- Function: at the end of a piston rod, it drives six 15 mm balls outward to lock a 150 kg tool to a robot.
- Datum: end face of the rod at the bottom of its 14 mm stroke, z up, mm. The rod is 19.9 across, with a 12 mm socket 3.5 deep, chamfered 0.7 at its mouth, and an M6 thread beyond; it can turn freely.
- Ball centres stay at z -6.5. With the rod up they must come in to radius 30 or less. With the rod 2.9 above the bottom they must stand at 34.48, locked.
- A ground 55 bore surrounds the cam from z -5.5 upward, closed at z 14.5. Below it the bore is 57.5.
- Air thrust 2,765 N down. An emergency stop adds 10.5 kN sideways.
- If air fails, only a spring of about 90 N remains, and the tool must stay on.
- Greased. Quantity: 800 a year.

Hard balls press on small spots here, so the cam is 440C, turned, hardened, and its whole profile ground in one holding.

The profile has four zones from the bottom up:

- a 30° taper behind a rounded nose, for quick ball travel; with the rod up the balls drop to radius 29.6;
- a 53.8 mm cylindrical band;
- a 7.5° taper that wedges the balls at 34.48;
- a 54.96 mm land, 4.1 long, that runs in the ground bore and takes the side load.

The band is the safeguard. If air fails and a load drives the cam back, the balls reach a cylinder and can push it no further. The spring is then enough.

An 11.97 mm spigot centres the cam on the rod, and one M6 screw holds it. A 13 mm square in the dished underside takes a spanner, since the rod turns freely. A 3 mm hole vents the closed space above.

The model, in build123d:

```python
"""Cam at the bottom of its stroke. The rod's end face, z 0 in the brief, lies at z -6.5 here."""

from math import radians, tan
from build123d import *

EDGE = 0.5
PLAY = 0.03  # of locating fits, taken off the shaft
FLOOR_R = 0.5
ROOT_R = 0.6
M6_CLEAR = 6.6
GUIDE_D = 55
GUIDE_PLAY = 0.04
CAM_D, CAM_END, CAM_TOP, CAM_BLEND = GUIDE_D - GUIDE_PLAY, -21.5, -6.5, 1.5  # on its stop, lower than with a tool
BAND_D, BAND_Z, BAND_TOP, LIFT_ANGLE, CAM_ANGLE = 53.8, -17.8, -16, 30, 7.5
CAM_END_D = BAND_D - 2 * (BAND_Z - CAM_END) * tan(radians(LIFT_ANGLE))
TAPER_TOP = BAND_TOP + (CAM_D - BAND_D) / 2 / tan(radians(CAM_ANGLE))
DISH_D, DISH_FLOOR_D, DISH_Z = 46, 35, -12
SQUARE, SQUARE_Z, CAM_SINK_D, CAM_SEAT_Z = 13, -14.5, 10.5, -9.5
VENT_D, VENT_AT = 3, (0, -14)  # of the room behind the cam
SPIGOT_D = 12
SPIGOT_H = 3
UP = (Align.CENTER, Align.CENTER, Align.MIN)
DOWN = (Align.CENTER, Align.CENTER, Align.MAX)


def from_below(points, z):
    return Locations(*[Pos(x, y, z) * Rot(X=180) for x, y in points])


def drill(d, depth):
    Cylinder(d / 2, depth, align=DOWN, mode=Mode.SUBTRACT)


def turned(*profile):
    """A solid of revolution about Z, from corners (diameter, z) or (diameter, z, fillet radius)."""
    with BuildPart() as solid:
        with BuildSketch(Plane.XZ) as section:
            Polygon(*[(d / 2, z) for d, z, *_ in profile], align=None)
            for d, z, radius in [corner for corner in profile if corner[2:]]:
                fillet(section.vertices().sort_by_distance((d / 2, z))[0], radius)
        revolve(axis=Axis.Z)
    return solid.part


CAM_PROFILE = [(CAM_END_D, CAM_END, CAM_BLEND), (BAND_D, BAND_Z, CAM_BLEND), (BAND_D, BAND_TOP), (CAM_D, TAPER_TOP),
               (CAM_D, CAM_TOP - 2 * EDGE), (CAM_D - 2 * EDGE, CAM_TOP)]

top = CAM_TOP + SPIGOT_H
with BuildPart() as cam:
    add(turned((0, DISH_Z), (DISH_FLOOR_D, DISH_Z), (DISH_FLOOR_D, SQUARE_Z), (DISH_D, CAM_END), *CAM_PROFILE,
               (SPIGOT_D - PLAY, CAM_TOP, ROOT_R), (SPIGOT_D - PLAY, top), (0, top)))
    with Locations((0, 0, SQUARE_Z)):
        Box(SQUARE, SQUARE, DISH_Z - SQUARE_Z, align=UP)
    fillet(cam.edges().filter_by_position(Axis.Z, DISH_Z - 0.01, DISH_Z + 0.01), FLOOR_R)
    with from_below([(0, 0)], SQUARE_Z):
        drill(M6_CLEAR, top - SQUARE_Z)
        drill(CAM_SINK_D, CAM_SEAT_Z - SQUARE_Z)
    with from_below([VENT_AT], DISH_Z):
        drill(VENT_D, CAM_TOP - DISH_Z)

result = cam.part
```
